- Closes the lower end of a small delivery vehicle, front or rear, and carries two lamps and two ultrasonic sensors.
- Datum: ground, centre line, and the body's end plane.
- Body above: 800 mm wide with R85 corners, lower edge at 470. Side skirts start 77 in from the end plane. Leave 2 mm gaps.
- Lamps: 140 × 76, centres 215 each side at height 398. Each has a 9 mm cable boot at its centre and M4 screws 62 to each side, into steel strips that lie 4 inside the body's outline at height 470 and lean in 1.1° towards the ground.
- Sensors: rubber sleeves for 20 mm holes, 270 each side at height 344.
- Two steel feet with M6 nuts, 215 each side and 30 in; undersides at 139.
- Front tyres: at full lock they swing to 76 in from the end plane, about 255 each side.
- A kerb pushes the lower edge with 570 N at each foot.
- Outdoors, dark, in full sun.
- 100 a year.

The two ends ask for lamps of one size and for the same sensors and feet, so one shape serves both and one open tool makes all 100. I vacuum-form it in ABS, 4 mm thick, which fills the space between the outline and the steel strips. The walls lean in 1.1° towards the bottom, and the tool draws inward and upward from the cooled part, as the level floor has no draft for a straight pull inward. The lower edge is rounded to R10. Dark paint keeps the sun off the ABS, which would turn brittle if left bare.

A floor turns in at height 135 and lies under the two feet, so a kerb's push goes into steel close to where it lands. Between 368 mm each side of the centre the floor stops 60 mm in from the end plane, 16 mm short of the front tyres at full lock.

Dark ABS grows in the sun: 430 mm between the feet × 0.00009 × 40 K = 1.5 mm. The holes therefore leave play. They are 12 mm for the M6 screws, under wide washers, and 8 mm for the M4 lamp screws. The cable boots pass through 14 mm holes.

The model, in CadQuery:

```python
"""Bumper. z = 0 is the ground and x = 0 the centre line; y = 0 is the vehicle's middle, and the end plane lies at y = -LENGTH / 2."""

import cadquery as cq

LENGTH = 1400
WIDTH = 800
BREAK_Z = 470
DRAFT = 1.1
CORNER_R = 85
WALL = 4
PANEL_GAP = 2
SONAR_HOLE = 20
BUMPER_Z, BUMPER_EDGE_R, SPLIT_Y = 135, 10, 625
BUMPER_FLOOR_Y, BUMPER_FLOOR_X = 640, 368
LAMP_X = 215
LAMP_Z = 398
LAMP_PITCH = 124
END_SONAR_X, END_SONAR_Z = 270, 344
STAY_NUT_Y = 670


def tub(inset, depth, edge_r):
    """The body's outline at BREAK_Z, drawn down to a closed end, its walls leaning in by the draft."""
    profile = (
        cq.Sketch()
        .rect(WIDTH - 2 * inset, LENGTH - 2 * inset)
        .vertices()
        .fillet(CORNER_R - inset)
    )
    return (
        cq.Workplane("XY", origin=(0, 0, BREAK_Z))
        .placeSketch(profile)
        .extrude(-(depth - inset), taper=DRAFT)
        .faces("<Z")
        .edges()
        .fillet(edge_r - inset)
    )


LAMP_SCREWS = [(s * LAMP_PITCH / 2, 0) for s in (1, -1)]
BUMPER_HOLES = [((s * END_SONAR_X, END_SONAR_Z), SONAR_HOLE) for s in (1, -1)] + [
    ((s * LAMP_X + x, LAMP_Z), 8 if x else 14) for s in (1, -1) for x, _ in [(0, 0), *LAMP_SCREWS]]  # the bumper has 2 to each side under its lamps
BUMPER_FOOT_HOLE = 12  # leaves the bumper 3 to each side
BUMPER_RELIEF = [
    (-BUMPER_FLOOR_X, 15 - SPLIT_Y),
    (-BUMPER_FLOOR_X, -BUMPER_FLOOR_Y),
    (BUMPER_FLOOR_X, -BUMPER_FLOOR_Y),
    (BUMPER_FLOOR_X, 15 - SPLIT_Y),
]

relief = (
    cq.Workplane("XY", origin=(0, 0, BUMPER_Z))
    .polyline(BUMPER_RELIEF)
    .close()
    .extrude(2 * WALL, both=True)
    .edges("|Z and <Y")
    .fillet(10)
)

# the end of the body, up to the panel gap
end = cq.Workplane("XY", origin=(0, -LENGTH / 2, 0)).box(
    WIDTH, LENGTH / 2 - SPLIT_Y, BREAK_Z - PANEL_GAP, centered=(True, False, False)
)

bumper = (
    tub(0, BREAK_Z - BUMPER_Z, BUMPER_EDGE_R)
    .cut(tub(WALL, BREAK_Z - BUMPER_Z, BUMPER_EDGE_R))
    .intersect(end)
    .cut(relief)
)

for (x, z), d in BUMPER_HOLES:
    bumper = bumper.cut(
        cq.Workplane("XZ", origin=(x, -LENGTH / 2, z)).circle(d / 2).extrude(15, both=True)
    )

bumper = bumper.cut(
    cq.Workplane("XY", origin=(0, 0, BUMPER_Z))
    .pushPoints([(s * LAMP_X, -STAY_NUT_Y) for s in (1, -1)])
    .circle(BUMPER_FOOT_HOLE / 2)
    .extrude(2 * WALL, both=True)
)

result = bumper
```
